- Two of these loose plates lie on a press table and support the bearing, gear or bar being pressed. 6,000 a year.
- Datum: the table's middle, on top.
- Table: two flat channel tops, each 42 mm wide, with a gap of 105 mm between them. Of that gap, 75 mm is clear for work to hang through.
- Shafts of various sizes, up to 60 mm, must hang down between the plates while the part on them is held up.
- Load: up to 118 kN, shared by both plates, over the middle of the gap. No lasting bend is allowed.
- The user slides, turns and lifts the plates by hand at each job, with oily hands.
- Room for the pair: 470 mm between the uprights, 189 mm front to back.

Each plate has a different notch in each of its four edges, and the user turns the pair until the right two face each other. Two are 90-degree vees, 29 and 12 mm deep before their roots are rounded; two are half-rounds of 28 and 20 mm radius. With the large vees facing and the plates 30 mm apart, a 60 mm shaft passes.

At 168 x 150 mm a plate spans the gap either way round, with at least 22 mm on each channel. The weakest section lies between the half-rounds, where 102 mm is left. With 59 kN in the middle of 105 mm, 14 mm of thickness gives 1,549 Nm / 3,330 mm³ = 465 MPa, and more close to the notch. S355 would stay bent, so I use wear steel of 450 HB.

It is bought hard and profile cut, so nothing warps in a later hardening. A plate weighs about 2.5 kg. Tumbling takes off the sharp edges before powder coating.

The model, in CadQuery:

```python
"""Press plate. Two vees and two round notches, for shafts of different sizes.

Origin at the middle of the plate's underside, not at the table's middle.
"""

import math

import cadquery as cq

PLATE_L = 168
PLATE_W = 150
PLATE_T = 14
INNER_VEE, OUTER_VEE = (29, 15), (12, 5)  # depth and root radius
NOTCH_FRONT_R, NOTCH_REAR_R = 28, 20

plate = (
    cq.Workplane("XY")
    .box(PLATE_L, PLATE_W, PLATE_T, centered=(True, True, False))
    .edges("|Z")
    .fillet(2)
)

for side, (vee, root) in ((-1, INNER_VEE), (1, OUTER_VEE)):
    edge = side * PLATE_L / 2
    tip = side * (PLATE_L / 2 - vee)
    t = root / math.sqrt(2)  # from the sharp tip to the ends of the root arc, in x and y
    vee_cut = (
        cq.Workplane("XY")
        .moveTo(edge + side * vee, 0)
        .lineTo(edge, -vee)
        .lineTo(tip + side * t, -t)
        .threePointArc((tip + side * root * (math.sqrt(2) - 1), 0), (tip + side * t, t))
        .lineTo(edge, vee)
        .close()
        .extrude(PLATE_T)
    )
    plate = plate.cut(vee_cut)

for side, r in ((-1, NOTCH_FRONT_R), (1, NOTCH_REAR_R)):
    notch = cq.Workplane("XY").center(0, side * PLATE_W / 2).circle(r).extrude(PLATE_T)
    plate = plate.cut(notch)

result = plate
```
